We need the seat that carries one end of a sideways slide in a food machine. It sits on a welded steel frame tube, 25 mm square, and its top must lie 8 mm above the tube, level with a second seat at the far end.

Datum: midway between the two rails, on the tube's centreline; y runs along the tube.
- Two rail supports, each 16 mm across the tube and 48 along it, centred at y ±68. Each has two M5 screws 38 apart, reaching 6 mm below the seat's top.
- One floating screw bearing, 20 × 60 mm, centred at y +10. Two M6 screws 46 apart reach 7.5 mm down.

Worst load, when someone leans on the machine: 900 N down on one support and 500 N up on the other. Dry, inside a housing. 400 a year.

The seat must be flat, level with its partner and thick enough to thread. I use one S235 strip, 20 × 188 × 8 mm, because it welds directly to the frame tube. It is laser-cut from thicker stock and tapped before it is welded: on the frame the tube closes the holes from below, and a tap's tapered tip would leave the last 1.5 to 2 mm unfinished, where the M6 screws reach. It is faced on the welded frame, since welding would pull a finished face out of level.

At 20 mm wide it matches the bearing's foot and leaves 2.5 mm of tube on each side for the seam. At 188 mm long it runs 2 mm past the outer edges of both supports.

All six holes are threaded through: four M5 at y ±49 and ±87, two M6 at −13 and +33. The M6 screws engage 7.5 of the 8 mm, so they stay clear of the tube. The 500 N lift is 250 N a screw, which 6 mm of M5 thread in steel carries easily.

CAD program (OpenSCAD, mm):

```openscad
// End pad.

$fn = 96;

PAD = 8;
RAIL_Y = 98;
RAIL_PITCH = 136;
SLIDE_SCREW_Y = 108;
SUPPORT_PITCH = 38;     // SK16
UNIT_L = 20;            // BF10
UNIT_PITCH = 46;
PAD_Y = 4;

RADIUS = 2;
SUPPORT_HOLE = 5;
UNIT_HOLE = 6;


// A flat rectangle with rounded corners.
module rounded_rectangle(width, height, radius) {
    offset(r = radius)
        square([width - 2 * radius, height - 2 * radius], center = true);
}


// Screws of the two rail supports at one end of the traverse.
module support_holes() {
    for (a = [-RAIL_PITCH / 2, RAIL_PITCH / 2], b = [-SUPPORT_PITCH / 2, SUPPORT_PITCH / 2])
        translate([0, a + b])
            circle(d = SUPPORT_HOLE);
}


// Screws of the bearing unit.
module unit_holes() {
    for (side = [-1, 1])
        translate([0, SLIDE_SCREW_Y - RAIL_Y + side * UNIT_PITCH / 2])
            circle(d = UNIT_HOLE);
}


linear_extrude(height = PAD)
    difference() {
        rounded_rectangle(UNIT_L, 2 * (RAIL_Y - PAD_Y), RADIUS);
        support_holes();
        unit_holes();
    }
```
